This bracket carries the output bearing of a 400 W servo motor and bolts the motor to a machine. Distances run back from the mounting face.

- Machine: 80 mm square flange, 70 h7 spigot 5 mm forward, four 5.5 mm holes on a 90 mm circle at 45°.
- Bearing 15 x 32 x 9, floating, from 1.8 to 10.8. A wave washer in front of it, 31.4 x 26.6 and 1.5 high, pushes with 60 N.
- Stator core, 72 mm across, ends at 10 and centres the bracket. Its frame, 80 mm round with a lobe at each tie screw and flat between the two lobes on one side, ends at 13.5.
- Four M4 tie screws on an 80 mm circle, 25° off the horizontal, reach 8.3 mm past the frame.
- Coil ends fill the ring between 45 and 71.2 mm diameter, up to 2.95. Their outer corner is bevelled, from 71.2 mm at 5.15 to 67.2 mm at 2.95.
- The rotor, 44.2 mm across, turns inside the core and ends at 10. The bearing dips into a recess in its end, 33.4 mm across.
- An optional seal, 14 x 28 x 4, fits from outside.

The bearing load is 390 N radial. The body reaches 90 °C and gets splashed. We need 20,000 a year.

Bearing, core and spigot must share one axis, in a shape with a deep ring-shaped hollow. At 20,000 a year that is an A380 die casting with 1° draft and 0.5 mm of stock, turned from both sides and painted with its fits masked.

The bearing boss reaches inward through the coil ends. Its 32 mm bore holds 6.9 mm of the ring's width, so 390 N presses with 390/(32 x 6.9) = 1.8 MPa. Eight ribs, 2.4 mm thick, tie the boss to a 4 mm web, which clears the coil ends by 1.45 mm.

The register is 72.02 mm, with a 0.4 mm lead-in to find the core. It leaves 1.6 mm of sealing land inside each M4 thread. A shoulder 0.3 mm behind the mounting face takes the washer. In front of it a 1 mm lip forms the floor of the seal's seat, 28 mm wide and 4.3 mm deep. The flange is 8 mm thick.

The model, in CadQuery:

```python
"""Front bracket. The mounting face is at z = 67 and the shaft's end points to +z, so a distance d back from that face lies at z = 67 - d."""

import math
import cadquery as cq

BAND_FRONT = 53.5
FLANGE_FACE = 67
BODY_R = 40
TIE_ANGLE = 25
TIE_ANGLES = (TIE_ANGLE, 180 - TIE_ANGLE, 180 + TIE_ANGLE, -TIE_ANGLE)
LOBE_R = BODY_R * (1 - math.cos(math.radians(TIE_ANGLE)))
VALLEY_R = 2
TIE_THREAD = 4
STOCK = 0.5  # on the machined faces of castings
DRAFT = 1
LEAD_IN = 0.4
FLANGE_SIDE, FLANGE_T, FLANGE_CORNER = 80, 8, 6
MOUNT_CIRCLE, MOUNT_HOLE = 90, 5.5
PILOT_D, PILOT_TOP = 70, FLANGE_FACE + 5
RIM_INSIDE_D, FACE_FLOOR = 64, 69.5
RING_D, MOUTH_BREAK = 40, 0.2
SEAL_RECESS_D, SEAL_FLOOR = 28, PILOT_TOP - 4.3  # seat to DIN 3760 for the optional oil seal, 14 x 28 x 4
SEAL_LIP_D = 24
FRONT_WEB, FRONT_BOSS_END, FRONT_REGISTER_END = 65.5, 57.9, 62.8
FRONT_RIBS, FRONT_RIB_R, FRONT_RIB_EDGE = 8, 21.9, 60
RIB_W = 2.4
FRONT_BEARING, FRONT_BEARING_Z = (15, 32, 9, 20.4), 56.2
WAVE_HIGH = 1.5
WAVE_Z = FRONT_BEARING_Z + FRONT_BEARING[2]
CORE_D = 72
BORE_D = 45
REGISTER_D = CORE_D + 0.02


def polar(r, angle, about=(0, 0)):
    return (about[0] + r * math.cos(math.radians(angle)), about[1] + r * math.sin(math.radians(angle)))


def ring_of(r, angles):
    return [polar(r, a) for a in angles]


TIES = ring_of(BODY_R, TIE_ANGLES)
MOUNTS = ring_of(MOUNT_CIRCLE / 2, (45, 135, 225, 315))


def turned(corners):
    """A half section through (r, z) or (r, z, corner radius), revolved about the z axis."""
    points = [c[:2] for c in corners]
    section = cq.Sketch().polygon([*points, points[0]])
    for c in corners:
        if len(c) == 3:
            section = section.vertices(cq.selectors.NearestToPointSelector((c[0], c[1], 0))).fillet(c[2]).reset()
    return cq.Workplane("XZ").placeSketch(section).revolve(360, (0, 0, 0), (0, 1, 0))


def body_section(z, inset=0.0, valley_r=VALLEY_R):
    """The body's outline at height z. The -x side is flat; the +x side follows the circle between its lobes."""
    big, small = BODY_R - inset, LOBE_R - inset
    lobe, back_lobe, low_back_lobe, low_lobe = TIES
    flank = 2 * TIE_ANGLE
    reach = big + valley_r
    turn = math.degrees(math.acos((reach**2 + BODY_R**2 - (small + valley_r) ** 2) / (2 * reach * BODY_R)))
    front = TIE_ANGLE - turn
    hollow, low_hollow = polar(reach, front), polar(reach, -front)
    onto_lobe = math.degrees(math.atan2(hollow[1] - lobe[1], hollow[0] - lobe[0]))

    def arc(r, start, stop, about=(0, 0)):
        return polar(r, (start + stop) / 2, about), polar(r, stop, about)

    return (
        cq.Workplane("XY", origin=(0, 0, z))
        .moveTo(*polar(big, -front))
        .threePointArc(*arc(big, -front, front))
        .threePointArc(*arc(valley_r, 180 + front, 180 + onto_lobe, hollow))
        .threePointArc(*arc(small, onto_lobe, flank, lobe))
        .lineTo(*polar(big, flank))
        .threePointArc(*arc(big, flank, 180 - flank))
        .lineTo(*polar(small, 180 - flank, back_lobe))
        .threePointArc(*arc(small, 180 - flank, 180, back_lobe))
        .lineTo(*polar(small, 180, low_back_lobe))
        .threePointArc(*arc(small, 180, 180 + flank, low_back_lobe))
        .lineTo(*polar(big, 180 + flank))
        .threePointArc(*arc(big, 180 + flank, 360 - flank))
        .lineTo(*polar(small, -flank, low_lobe))
        .threePointArc(*arc(small, -flank, -onto_lobe, low_lobe))
        .threePointArc(*arc(valley_r, 180 - onto_lobe, 180 - front, low_hollow))
        .close()
        .val()
    )


def pegs(places, z0, r0, z1, r1=None):
    """Upright cones or cylinders at the places, r0 at height z0 and r1 at z1."""
    (z0, r0), (z1, r1) = sorted([(z0, r0), (z1, r1 or r0)])
    one = cq.Solid.makeCylinder(r0, z1 - z0) if r0 == r1 else cq.Solid.makeCone(r0, r1, z1 - z0)
    return cq.Workplane("XY", origin=(0, 0, z0)).pushPoints(places).eachpoint(lambda loc: one.moved(loc), True)


FRONT_REGISTER = [(REGISTER_D / 2 + LEAD_IN, BAND_FRONT), (REGISTER_D / 2, BAND_FRONT + LEAD_IN), (REGISTER_D / 2, FRONT_REGISTER_END)]
FRONT_BORE = [(FRONT_BEARING[1] / 2 + LEAD_IN, FRONT_BOSS_END), (FRONT_BEARING[1] / 2, FRONT_BOSS_END + LEAD_IN),
              (FRONT_BEARING[1] / 2, WAVE_Z + WAVE_HIGH), (SEAL_LIP_D / 2, WAVE_Z + WAVE_HIGH), (SEAL_LIP_D / 2, SEAL_FLOOR)]
SEAL_SEAT = [(SEAL_RECESS_D / 2 + LEAD_IN, PILOT_TOP), (SEAL_RECESS_D / 2, PILOT_TOP - LEAD_IN), (SEAL_RECESS_D / 2, SEAL_FLOOR)]
FRONT_PILOT = [(PILOT_D / 2 - LEAD_IN, PILOT_TOP), (PILOT_D / 2, PILOT_TOP - LEAD_IN), (PILOT_D / 2, FLANGE_FACE)]


def front_casting():
    top, under, end = FLANGE_FACE + STOCK, FLANGE_FACE - FLANGE_T, BAND_FRONT - STOCK
    bore, shoulder = FRONT_BEARING[1] / 2 - STOCK, WAVE_Z + WAVE_HIGH - STOCK
    register, lip, seal = REGISTER_D / 2 - STOCK, SEAL_LIP_D / 2 - STOCK, SEAL_RECESS_D / 2 - STOCK

    draw = (top - under) * math.tan(math.radians(DRAFT))
    face = cq.Sketch().rect(FLANGE_SIDE, FLANGE_SIDE).vertices().fillet(FLANGE_CORNER)
    back = cq.Sketch().rect(FLANGE_SIDE - 2 * draw, FLANGE_SIDE - 2 * draw).vertices().fillet(FLANGE_CORNER - draw)
    part = (
        cq.Workplane("XY", origin=(0, 0, top))
        .placeSketch(face, back.moved(cq.Location(cq.Vector(0, 0, under - top))))
        .loft()
        .faces("<Z")
        .edges()
        .fillet(1)
    )

    draw = (under + 1.5 - end) * math.tan(math.radians(DRAFT))
    body = cq.Solid.makeLoft([body_section(under + 1.5, 0.17), body_section(end, 0.17 + draw, VALLEY_R + draw)])
    part = part.union(cq.Workplane(obj=body))

    # Pilot rim, sunk face and centre ring
    part = part.union(turned([
        (0, top), (PILOT_D / 2 + STOCK + 0.15, top), (PILOT_D / 2 + STOCK, PILOT_TOP),
        (RIM_INSIDE_D / 2 + 0.2, PILOT_TOP, 0.5), (RIM_INSIDE_D / 2 - 0.2, FACE_FLOOR, 1),
        (RING_D / 2 + 0.2, FACE_FLOOR, 0.8), (RING_D / 2 - 0.1, PILOT_TOP, 0.8), (0, PILOT_TOP)]))

    # Room for the coil ends round the bearing boss
    part = part.cut(turned([
        (0, end), (register + 0.1, end), (register - 0.2, FRONT_WEB - 2, 1.5), (register - 2.2, FRONT_WEB, 2),
        (bore + 4.3, FRONT_WEB, 1.5), (bore + 3.8, FRONT_BOSS_END, 0.6), (bore + 0.1, FRONT_BOSS_END), (bore - 0.3, shoulder),
        (lip - 0.1, shoulder), (lip + 0.1, SEAL_FLOOR + STOCK), (seal - 0.2, SEAL_FLOOR + STOCK), (seal, PILOT_TOP), (0, PILOT_TOP)]))

    depth = FRONT_WEB + 0.5 - FRONT_RIB_EDGE
    draw = depth * math.tan(math.radians(3))
    rib = (
        cq.Workplane("XY", origin=(FRONT_RIB_R - 2, 0, FRONT_WEB + 0.5))
        .rect(4, RIB_W)
        .workplane(offset=-depth)
        .rect(4 - 2 * draw, RIB_W - 2 * draw)
        .loft()
    )
    for i in range(FRONT_RIBS):
        part = part.union(rib.rotate((0, 0, 0), (0, 0, 1), i * 360 / FRONT_RIBS))

    part = part.cut(pegs(MOUNTS, top, MOUNT_HOLE / 2 - 0.25, under, MOUNT_HOLE / 2 - 0.55))
    return part.cut(pegs(TIES, end, 1.55, top, 1.25))


part = front_casting()
part = part.cut(turned([
    (0, BAND_FRONT - 1), (BODY_R + 5, BAND_FRONT - 1), (BODY_R + 5, BAND_FRONT), *FRONT_REGISTER,
    (BORE_D / 2, FRONT_REGISTER_END), (BORE_D / 2, FRONT_BOSS_END), *FRONT_BORE,
    *SEAL_SEAT[::-1], (0, PILOT_TOP)]))
part = part.cut(turned([
    (FRONT_PILOT[0][0], PILOT_TOP + 1), *FRONT_PILOT, (FLANGE_SIDE, FLANGE_FACE), (FLANGE_SIDE, PILOT_TOP + 1)]))
for places, d in ((MOUNTS, MOUNT_HOLE), (TIES, TIE_THREAD)):
    part = part.cut(pegs(places, BAND_FRONT, d / 2, FLANGE_FACE))
    part = part.cut(pegs(places, FLANGE_FACE - MOUTH_BREAK, d / 2, FLANGE_FACE, d / 2 + MOUTH_BREAK))

result = part
```
